At the front of a microscope's binocular hinge, a cap closes the hinge tube and keeps a wave spring pressed on the swinging arm, so that the eyepieces stay where they are put. The arm's hub ends in a flat face, 32.6 mm across, which is our datum; the fixed tube, 26 mm outside, ends 1.6 mm beyond it and has an inside thread of 22 x 0.5 mm from there down to 5 mm below the datum. The spring, 26.4 mm inside and 31.6 outside, lies on the hub and pushes with 80 N when held to 1.6 mm height, the arms swing 31 degrees and users want marks to find their eye spacing again, and 3,000 caps a year face the user and get wiped with ethanol.

The spring's height must come out right without adjustment, so the cap screws home on the tube's end. Its underside then lies 1.6 mm from the hub, which is exactly the height for 80 N.

The head is 32 mm across: wide enough to cover the 31.6 mm spring, and just inside the hub's edge. It is 2.4 mm thick. The plug below has 4.6 mm of 22 x 0.5 thread and a 21.2 mm relief under the head, so that the shoulder seats.

When an arm swings, the spring tries to turn the cap with about 80 x 0.15 x 14.5 = 174 N mm. The shoulder's friction alone is no safe hold, so the thread is to be locked at assembly.

It is turned in one piece from 6061 aluminium and anodised black, with no hole in the face, which keeps dust and light out. Six marks, 8 degrees apart, are engraved there; they span 40 degrees, more than the swing. The thread can bring the cap home at any angle, up to half a turn out, while the scale has only 40 - 31 = 9 degrees to spare: marks cut before fitting would cover the whole swing on only 9 / 360, or one cap in 40. So the turned part has none, and they are engraved once the cap is locked in the tube, before the prisms go in. They are centred on the middle of the arm's swing, 39 degrees below level on the user's right, which the engraving fixture finds from the tube's pin hole; 4.5 degrees are left over at each end. The cut goes through the anodising, so the marks show bright on black.

The marks need a line on the arm to be read against, and we ask the arm's designer for it: 0.24 mm wide and 3 mm long, on the arm's face beside the hub, along the arm's middle, from 17 to 20 mm off the hinge's axis. That face lies lower than the marks, so the scale is read looking square at the cap.

CAD program (OpenSCAD, mm):

```openscad
// Hinge cap.

$fn = 96;

TICK_W = 0.24;
TICK_DEEP = 0.12;

bottom = -4;
top = 4;
body_d = 22;
body_top = 0.6;
neck_d = 21.2;
neck_top = 1.6;
head_d = 32;

edge = 0.3;
body_top_edge = 0.13;  // a third of the narrow step to the neck

EYE_SCALE = [-59 : 8 : -19];  // in the tube, about the middle of the arm's swing at -39
scale_from = 11.5;
scale_to = 15;

// Revolves the outside about z, with the square outer corners broken.
module turned() {
    rotate_extrude()
        polygon([
            [0, bottom],
            [body_d / 2 - edge, bottom],
            [body_d / 2, bottom + edge],
            [body_d / 2, body_top - body_top_edge],
            [body_d / 2 - body_top_edge, body_top],
            [neck_d / 2, body_top],
            [neck_d / 2, neck_top],
            [head_d / 2 - edge, neck_top],
            [head_d / 2, neck_top + edge],
            [head_d / 2, top - edge],
            [head_d / 2 - edge, top],
            [0, top]
        ]);
}

module engrave(angles, width = TICK_W, depth = TICK_DEEP) {
    for (a = angles)
        rotate([0, 0, a])
            translate([scale_from, -width / 2, top - depth])
                cube([scale_to - scale_from, width, 2 * depth]);
}

difference() {
    turned();
    engrave(EYE_SCALE);  // once the cap is locked in the tube; the turned part has no marks
}
```
